- The grip of a steel grinding jar, lifted with wet hands.
- Datum: jar axis and floor underside; x points outward, z up.
- Wall: flat outside face at x = 63.4 up to z = 137. Below z = 120 it is conical, 61.3 mm in outside radius at the top and narrowing by 0.075 mm per mm.
- Rim: 140 mm across, its edge down to z = 147.8.
- Screws: two, 4.2 mm tapping, from inside the jar at y = ±6.5, z = 132; tips at x = 78.
- A cover closes the top above a plane through x = 98, z = 117 that falls outward at 10 degrees. It brings a 9 mm wide hook, which catches behind x = 78.5 under an edge at z = 127, and a tenon, 4.5 x 1.4 mm, at x = 88 to 92.5.
- Load: 75 N hanging in the jar, grip held upright.
- At least 20 mm of finger room; nothing beyond x = 130.
- 200,000 a year.

The weight acts 63 mm inward of the seat, and the handle can push on the wall about 13 mm under the screws. The screws therefore pull with 75 × 63 / 13 ≈ 360 N. I mould the handle in ABS, hollow toward the jar, with 3 mm walls; a solid grip would sink and cool slowly.

Two 8.4 mm bosses take the screws. Webs, 2.6 mm thick, run back from them to the deck's end and carry the tension. Four ribs in the neck bear on the wall and take the compression round the corner into the grip. I estimate a peak of 37 MPa against 45 for ABS, to be tested.

The grip stands 28 mm off the wall, and 25 mm where it starts to curve into the arm. Its lower end is free.

A ledge between the bosses holds the cover's hook. The closed deck has a slot for the tenon, and a 1.2 mm lip that locates the cover's edge.

The part in CadQuery (millimetres):

```python
"""Handle."""

import cadquery as cq
from math import atan2, cos, exp, radians, sin, tan

DRAFT = tan(radians(1))
SHELL_T = 0.6
RIM_R, RIM_Z = 70, 150
MOUTH_R, BAND_R, STEP_R, FLOOR_R = 64, 63.7, 60.7, 51.7  # inside
STEP_Z0, STEP_Z1 = 120.5, 125
FLAT_X, FLAT_Z = 62.8, 137  # flat seat for the handle's screws; above it the mouth is round for the lid
HANDLE_SCREW_Y, HANDLE_SCREW_Z = 6.5, 132
TAPPING_PILOT = 3.5
GRIP_ROWS = [(102, 5, 36), (106, 10, 37.5), (107.5, 12.5, 42.5), (106, 12.5, 51), (104.5, 12.5, 59), (105.5, 13.5, 67), (107, 14, 77),
             (105.5, 14.5, 88), (103, 15, 101), (100, 15.5, 112), (96.5, 15.5, 119), (93.5, 15, 128), (87.5, 14.5, 136),
             (80.5, 13, 142), (74, 9.5, 145), (68.5, 5.5, 146.5)]
FINGER_LINE = [(52, 119), (69, 115.5), (79, 112.5), (85, 107.5), (88.5, 98), (89, 88), (86.5, 76), (85, 63), (86, 51), (89, 42), (93.5, 33)]  # (x, z)
TOE_X, TOE_R = 88.5, 8.5  # round notch in the grip's lower end
GRIP_NOSE, GRIP_DRAFT = 13, tan(radians(1.5))
BEAK, BEAK_Z, BEAK_L = 1, 112, 8  # the back comes to a point at the cover's tip
GRIP_WALL, GRIP_EDGE, COVER_WALL = 3, 1, 2
SEAM = cq.Plane(origin=(98, 0, 117), xDir=(0, 1, 0), normal=(sin(radians(10)), 0, cos(radians(10))))
PLATE_W, PLATE_T, PLATE_Z, BOSS_D, BOSS_END = 25, 3, 144, 8.4, 78.5
WEB_T, WEB_END, WEB_END_Z = 2.6, 92.5, 119
NECK_RIBS, NECK_PITCH, NECK_RIB_T, NECK_ROOT_X, NECK_EDGE = 4, 5.4, 1.9, 105, 0.5
NECK_LINE = [(52, 119.5), (69, 116), (79, 113), (85.5, 107.5), (90, 98), (95, 88), (108, 72)]  # the ribs' edge, (x, z)
LEDGE_Z = 127
FIN_X, FIN_T, TENON_L, LIP_H, COVER_PLAY = 88, 1.4, 4.5, 1.2, 0.1
HANDLE_SCREW_AT = [(side * HANDLE_SCREW_Y, HANDLE_SCREW_Z) for side in (-1, 1)]
SEAT_X = FLAT_X + SHELL_T
DECK_TOP, DECK_UNDER = LIP_H, LIP_H - GRIP_WALL  # from the seam


def below(height):
    """All that lies under the seam, raised by that height."""
    return cq.Workplane(SEAM).workplane(offset=height).rect(400, 400).extrude(-400)


def jar_form(out):
    """The cup's wall as a solid ring, out to that far beyond its inner face."""
    section = (
        cq.Workplane("XZ")
        .polyline([(FLOOR_R / 2, SHELL_T), (FLOOR_R, SHELL_T), (STEP_R, STEP_Z0), (BAND_R, STEP_Z1),
                   (MOUTH_R, RIM_Z), (FLOOR_R / 2, RIM_Z)])
        .close()
        .val()
    )
    step = [v for v in section.Vertices() if STEP_Z0 - 1 < v.Z < STEP_Z1 + 1]
    form = (
        cq.Workplane("XZ")
        .add(section.fillet2D(3, step))
        .toPending()
        .offset2D(out)
        .revolve(360, (0, 0, 0), (0, 1, 0))
    )
    x, z = FLAT_X + out, FLAT_Z - out * tan(radians(45 / 2))
    flat = (
        cq.Workplane("XZ")
        .polyline([(x, STEP_Z0), (x + 2, STEP_Z0), (x + 2, z + 2), (x, z)])
        .close()
        .extrude(MOUTH_R / 3, both=True)
    )
    return form.cut(flat)


def grip_form(wall):
    """Handle and cover as one solid that reaches into the jar, less that wall."""
    rows, count, inner_end = cq.Edge.makeSpline([cq.Vector(*row) for row in GRIP_ROWS]), 36, 45 - wall
    sections = []
    for t in (k / count for k in range(count + 1)):
        (back, half, z), way = rows.positionAt(t).toTuple(), rows.tangentAt(t)
        lean = atan2((way.x + way.y) / 2, way.z)
        back, half, z = back - wall * cos(lean), half - wall * cos(lean), z + wall * sin(lean)
        nose = GRIP_NOSE - wall
        root, flank, shoulder = [(x, half - (x + nose) * GRIP_DRAFT) for x in (inner_end - back, -nose, -nose / 3)]
        curve = [flank, shoulder, (0, shoulder[1] / 2), (BEAK * exp(-((z - BEAK_Z) / BEAK_L) ** 2), 0)]
        outline = (
            cq.Workplane("XY")
            .bezier(curve)
            .bezier([(x, -y) for x, y in curve[::-1]])
            .lineTo(root[0], -root[1])
            .lineTo(*root)
            .close()
            .val()
        )
        face = cq.Face.makeFromWires(outline).clean()
        sections.append(face.outerWire().moved(cq.Location((back, 0, z), (0, 1, 0), -2)))
    return cq.Workplane(obj=cq.Solid.makeLoft(sections))


def finger_room(line):
    """What is open between the jar and the grip's edges."""
    return (
        cq.Workplane("XZ", origin=(0, RIM_R, 0))
        .spline(line)
        .lineTo(line[-1][0], 0)
        .lineTo(0, 0)
        .lineTo(0, line[0][1])
        .close()
        .extrude(2 * RIM_R)
    )


# hollow grip under a closed deck, which is raised to a lip that locates the cover
lip = grip_form(COVER_WALL + COVER_PLAY).intersect(below(DECK_TOP)).cut(below(-1))
handle = (
    grip_form(0)
    .intersect(below(0))
    .union(lip)
    .cut(grip_form(GRIP_WALL).intersect(below(DECK_UNDER)))
    .cut(finger_room(FINGER_LINE))
)
handle = handle.faces("%EXTRUSION").edges().filter(lambda e: e.Length() > 4).fillet(GRIP_EDGE)
handle = handle.cut(cq.Workplane("XY", origin=(TOE_X, 0, GRIP_ROWS[0][2])).cylinder(4 * GRIP_WALL, TOE_R))

# ribs in the neck carry the jar's weight round the corner into the grip, and bear on the wall under its step
ribs = (
    cq.Workplane("ZY", origin=(NECK_ROOT_X, 0, NECK_LINE[-1][1]))
    .rarray(1, NECK_PITCH, 1, NECK_RIBS)
    .rect(LEDGE_Z - NECK_LINE[-1][1], NECK_RIB_T, centered=(False, True))
    .extrude(NECK_ROOT_X - (STEP_R - 3), taper=0.5)
    .cut(finger_room(NECK_LINE))
)
ribs = ribs.faces("%EXTRUSION").edges().filter(lambda e: e.Length() > 4).fillet(NECK_EDGE)
ribs = ribs.intersect(grip_form(GRIP_WALL / 2)).intersect(below(DECK_UNDER + 1))
handle = handle.union(ribs)

# screw plate with two bosses, and between them the ledge for the cover's hook
plate = (
    cq.Workplane("YZ", origin=(SEAT_X - 1, 0, PLATE_Z - 40 / 2))
    .placeSketch(cq.Sketch().rect(PLATE_W, 40).vertices().fillet(10))
    .extrude(PLATE_T + 1, taper=1)
)
bosses = (
    cq.Workplane("YZ", origin=(SEAT_X, 0, 0))
    .pushPoints(HANDLE_SCREW_AT)
    .circle(BOSS_D / 2)
    .extrude(BOSS_END - SEAT_X, taper=1)
)
ledge = (
    cq.Workplane("YZ", origin=(SEAT_X, 0, LEDGE_Z - (BOSS_END - SEAT_X) * DRAFT))
    .rect(2 * HANDLE_SCREW_Y, GRIP_WALL, centered=(True, False))
    .extrude(BOSS_END - SEAT_X, taper=1)
)
# each boss stands on a web that runs back to the deck's end, and carries a gusset that backs the plate's top
web_z0, web_z1 = HANDLE_SCREW_Z - 25, PLATE_Z - 1.5
webs = (
    cq.Workplane("YZ", origin=(SEAT_X, 0, (web_z0 + web_z1) / 2))
    .pushPoints([(y, 0) for y, z in HANDLE_SCREW_AT])
    .rect(WEB_T, web_z1 - web_z0)
    .extrude(WEB_END - SEAT_X, taper=0.6)
)
web_room = (
    cq.Workplane("XZ")
    .polyline([(SEAT_X + PLATE_T, PLATE_Z + 1), (BOSS_END, HANDLE_SCREW_Z + BOSS_D / 2 + 1), (BOSS_END, HANDLE_SCREW_Z - 2),
               (WEB_END, WEB_END_Z), (WEB_END + 1, WEB_END_Z), (WEB_END + 1, PLATE_Z + 1)])
    .close()
    .extrude(RIM_R, both=True)
)
plate = plate.union(bosses).union(ledge).union(webs).cut(web_room).cut(below(-0.5))
handle = handle.union(plate)

# seat on the wall, and pilot holes
pilots = (
    cq.Workplane("YZ", origin=(FLAT_X, 0, 0))
    .pushPoints(HANDLE_SCREW_AT)
    .circle(TAPPING_PILOT / 2)
    .extrude(BOSS_END + 1 - FLAT_X, taper=0.6)
)
handle = handle.cut(jar_form(SHELL_T)).cut(pilots)

# slot in the deck for the cover's tenon
slot = (
    cq.Workplane("XY", origin=(FIN_X + TENON_L / 2, 0, SEAM.origin.z))
    .box(TENON_L + 2 * COVER_PLAY, FIN_T + 2 * COVER_PLAY, 4 * GRIP_WALL)
)
handle = handle.cut(slot)

result = handle
```
